Under the board of a network card sits a zinc-plated steel plate that anchors the heat sink's screws. The board's underside carries live tracks, up to 12 V. Keep the two apart, and hold the plate in place whenever the sink is off; it weighs about 9 g.

The plate, from its centre: a 34 mm square with a 20 mm square window, and two arms 11 mm wide with round ends, centred on (-23.2, -9.5) and (23.2, 9.5) mm. At those two points collars of 3.7 mm diameter rise from the plate into 4.1 mm holes in the board.

The screws squeeze the joint with 46 N in all. The plate's edges may carry a small burr. The material must be flame-retardant. There is 1.4 mm of depth to spare. 200,000 a year.

A flat film with adhesive on both faces does both jobs, with no clips and no glue to dispense. Flame-retardant polycarbonate, 0.25 mm thick, insulates far beyond 12 V and is tough enough for a small burr to press on.

The outline follows the plate but stands 0.4 mm beyond it everywhere: 34.8 mm across the square, 11.8 mm across the arms. The window shrinks to 19.2 mm for the same reason. A burr on the plate's edge, or a slightly crooked placement, then still lands on film.

The two holes are 4.1 mm, the same as the board's, and clear the collars by 0.2 mm all round. The bare ring of steel there faces only the board's hole.

With no bends and a plain outline, it is cut, holes and all, in one stroke of a die.

The part in CadQuery (millimetres):

```python
"""Insulating film. Adhesive on both faces: it keeps the backplate on the board while the sink is off."""

import math

import cadquery as cq

SINK_SCREWS = [(93.3, 31.2), (139.7, 50.2)]
CHIP_AT = tuple((a + b) / 2 for a, b in zip(*SINK_SCREWS))
PLATE = 34
PLATE_WINDOW = 20
PLATE_EAR = 5.5
FILM_T = 0.25
NUT_HOLE = 4.1
SCREWS_FROM_CHIP = [(x - CHIP_AT[0], y - CHIP_AT[1]) for x, y in SINK_SCREWS]
thickness = FILM_T
margin = 0.4
hole = NUT_HOLE

ear_x, ear_y = SCREWS_FROM_CHIP[1]
ear_width = 2 * (PLATE_EAR + margin)
ears = (
    cq.Workplane("XY")
    .slot2D(2 * math.hypot(ear_x, ear_y) + ear_width, ear_width, math.degrees(math.atan2(ear_y, ear_x)))
    .extrude(thickness)
)
window = (
    cq.Workplane("XY")
    .rect(PLATE_WINDOW - 2 * margin, PLATE_WINDOW - 2 * margin)
    .extrude(thickness)
    .edges("|Z")
    .fillet(1.5)
)
holes = cq.Workplane("XY").pushPoints(SCREWS_FROM_CHIP).circle(hole / 2).extrude(thickness)

frame = (
    cq.Workplane("XY")
    .rect(PLATE + 2 * margin, PLATE + 2 * margin)
    .extrude(thickness)
    .union(ears)
    .edges("|Z")
    .filter(lambda e: abs(e.Center().x) < PLATE / 2 + 1)
    .fillet(1.5)
    .cut(window)
    .cut(holes)
)

result = frame
```
